- A fixed stop behind an upright aluminium plate 10 mm thick. Four stand at the ends of two lifts' travel, and one stops a cutter's lever.
- Depths are measured backward from the plate's rear face.
- The lift's block begins 13 mm deep and runs on to 43 mm. It meets the post with up to 115 N, across the post.
- Between the plate and the block runs its rail carriage; the post's axis is 6 mm from the carriage's side.
- The cutter's post carries a rubber sleeve, 24 mm long with a bore of 10.04 mm, which mustn't touch the plate.
- Only the plate's front can be reached with a key once the lifts are in.
- Xylene vapour near the slots. 750 a year.

One plain post can do all five jobs. The sleeve's bore sets the diameter at 10 mm, which also passes the rail carriage with 1 mm to spare. A length of 26 mm leaves 1 mm beyond each end of the sleeve, and overlaps the lift's block by 13 mm.

If the block pushes at the very tip, 115 N × 26 mm = 3 N m tries to tip the post over its rim. The rim's 0.3 mm chamfer leaves a lever of 4.7 mm, so the screw must hold 640 N, which a tightened M4 does easily. The post itself sees about 31 MPa at its drilled foot.

So one end has an M4 thread 11.5 mm deep, for a screw from the plate's front. The post is sawn from bright stainless bar and faced at both ends. The bar's own surface is good enough for the sides, so nothing is turned there.

CAD program (build123d, mm):

```python
"""Stop post. One stands at each end of a lift's way; another, with a rubber sleeve on it, stops the opening blade's tail."""

import math
from build123d import *

STOP_POST_L = 26
CORE_D = 10
PITCH = {3: 0.5, 4: 0.7, 5: 0.8, 6: 1, 8: 1}
UP = (0, 0, 1)
CUT = Mode.SUBTRACT
ON_Z = (Align.CENTER, Align.CENTER, Align.MIN)


def toward(way):
    """Turns z to the way given."""
    return Plane((0, 0, 0), z_dir=way).location


def rods(d, length, points, way=UP, mode=Mode.ADD):
    """Cylinders that start at the points and run the way given."""
    with Locations(*[Pos(*p) * toward(way) for p in points]):
        Cylinder(d / 2, length, align=ON_Z, mode=mode)


def holes(d, depth, points, way=UP, blind=False, tip=118):
    """Drilled holes; a blind one ends in the drill's point."""
    rods(d, depth, points, way, CUT)
    if blind:
        with Locations(*[Pos(*p) * toward(way) * Pos(0, 0, depth) for p in points]):
            Cone(d / 2, 0, d / 2 / math.tan(math.radians(tip / 2)), align=ON_Z, mode=CUT)


def tapped(size, depth, points, way=UP, blind=True):
    """Threads at their major diameter; the tap drill of a blind one goes two pitches further."""
    holes(size, depth, points, way)
    if blind:
        holes(size - PITCH[size], depth + 2 * PITCH[size], points, way, True)


def outline(points, plane=Plane.XY, radius=0):
    """A polygon; a third number rounds that corner, and radius rounds the others."""
    with BuildSketch(plane) as sketch:
        corners = [p[:2] for p in points]
        turn = sum(a[0] * b[1] - a[1] * b[0] for a, b in zip(corners, corners[1:] + corners[:1]))
        Polygon(*(corners if turn > 0 else corners[::-1]), align=None)
        for x, y, r in ((*p, radius)[:3] for p in points):
            if r:
                fillet(sketch.vertices().sort_by_distance((x, y, 0))[0], r)
    return sketch.sketch


def turned(start, outside, inside=None, edge=0.3):
    """Half the section of a turned piece. Steps are (diameter, z at which it ends); outer corners are chamfered."""
    def side(steps):
        return [p for (d, end), begin in zip(steps, [start, *(s[1] for s in steps)]) for p in (Vector(d / 2, begin), Vector(d / 2, end))]

    corners, points = side(outside) + side(inside or [(0, outside[-1][1])])[::-1], []
    for a, p, b in zip(corners[-1:] + corners, corners, corners[1:] + corners[:1]):
        if edge and p.X and (p - a).cross(b - p).Z > 0 and min((p - a).length, (b - p).length) > 2.2 * edge:
            points += [p + (a - p).normalized() * edge, p + (b - p).normalized() * edge]
        else:
            points.append(p)
    return outline([(p.X, p.Y) for p in points], Plane.XZ)


with BuildPart() as part:
    revolve(turned(0, [(CORE_D, STOP_POST_L)]), Axis.Z)
    tapped(4, 11.5, [(0, 0, 0)])

result = part.part
```
